Behind the side sheet of a small equipment rack run the leads of a controller. Two of these parts hold the sheet off the rack's posts to make room for them. Heights are from the rack's floor.

- Posts: 20 mm square, 290 mm apart between centres, one behind each of these parts.
- Sheet: 1.5 mm thick, 303 mm high, starting at the floor.
- M5 × 50 screws at 47 and 250 mm hold sheet, this part and post together, with a 4.7 mm nut behind the post.
- The leads are up to 7.5 mm thick and need at least 15 mm between post face and sheet.
- One part also carries a stick-on tie mount, 19 mm square, on its outer side at 222 mm. The lead tied there, 7.5 mm thick, bends over the part's top end, about 2 mm clear of it.
- 80 a year.

The part is a spacer as tall as the sheet, so I take a stock bar: 20 × 20 slotted profile in 6063-T6, sawn to 303 mm. It lines up with the 20 mm posts and supports the sheet's edge over its full height.

Twenty millimetres gives the leads more than their 15. It also suits the screws: 1.5 + 20 + 20 + 4.7 = 46.2 mm, so an M5 × 50 comes just through its nut. The 19 mm tie mount fits on the side face.

Two 5.5 mm holes go straight through at 47 and 250 mm. Nothing else is machined. The screws alone hold the part and its ends carry no load, so a saw cut is accurate enough. But a saw leaves burrs and sharp edges, and the lead that bends over the top end, about 2 mm clear, can sag onto it and be cut. So both ends are deburred and all their edges broken by 0.3 mm: those of outline and slots with a file, that of the core hole with a countersink.

CAD program (CadQuery, mm):

```python
"""Rack upright."""

import cadquery as cq

TAP_DRILL = {2.5: 2.05, 3: 2.5, 4: 3.3, 5: 4.2, 6: 5, 8: 6.8, 10: 8.5, 16: 14}
CLEAR = {2.5: 2.9, 3: 3.4, 4: 4.5, 5: 5.5, 6: 6.6, 8: 9, 10: 11}

PROFILE = 20
SHEET_H = 303
SHEET_SCREWS = (47, 250)


def profile_outline():
    """20 x 20 with four 6 slots."""
    side = [(10, -9), (10, -3), (8.2, -3), (8.2, -5.5), (6.6, -5.5), (4, -2.9), (4, 2.9), (6.6, 5.5), (8.2, 5.5), (8.2, 3), (10, 3), (10, 9)]
    return [(x * c - y * s, x * s + y * c) for c, s in ((1, 0), (0, 1), (-1, 0), (0, -1)) for x, y in side]


length = SHEET_H

bar = (
    cq.Workplane("XY")
    .polyline(profile_outline())
    .close()
    .circle(TAP_DRILL[5] / 2)
    .extrude(length)
    .faces("|Z")
    .edges()
    .chamfer(0.3)  # all edges of both ends are broken, as a lead bends over the top one
)

holes = (
    cq.Workplane("XZ")
    .pushPoints([(0, z) for z in SHEET_SCREWS])
    .circle(CLEAR[5] / 2)
    .extrude(PROFILE / 2 + 1, both=True)
)

result = bar.cut(holes)
```
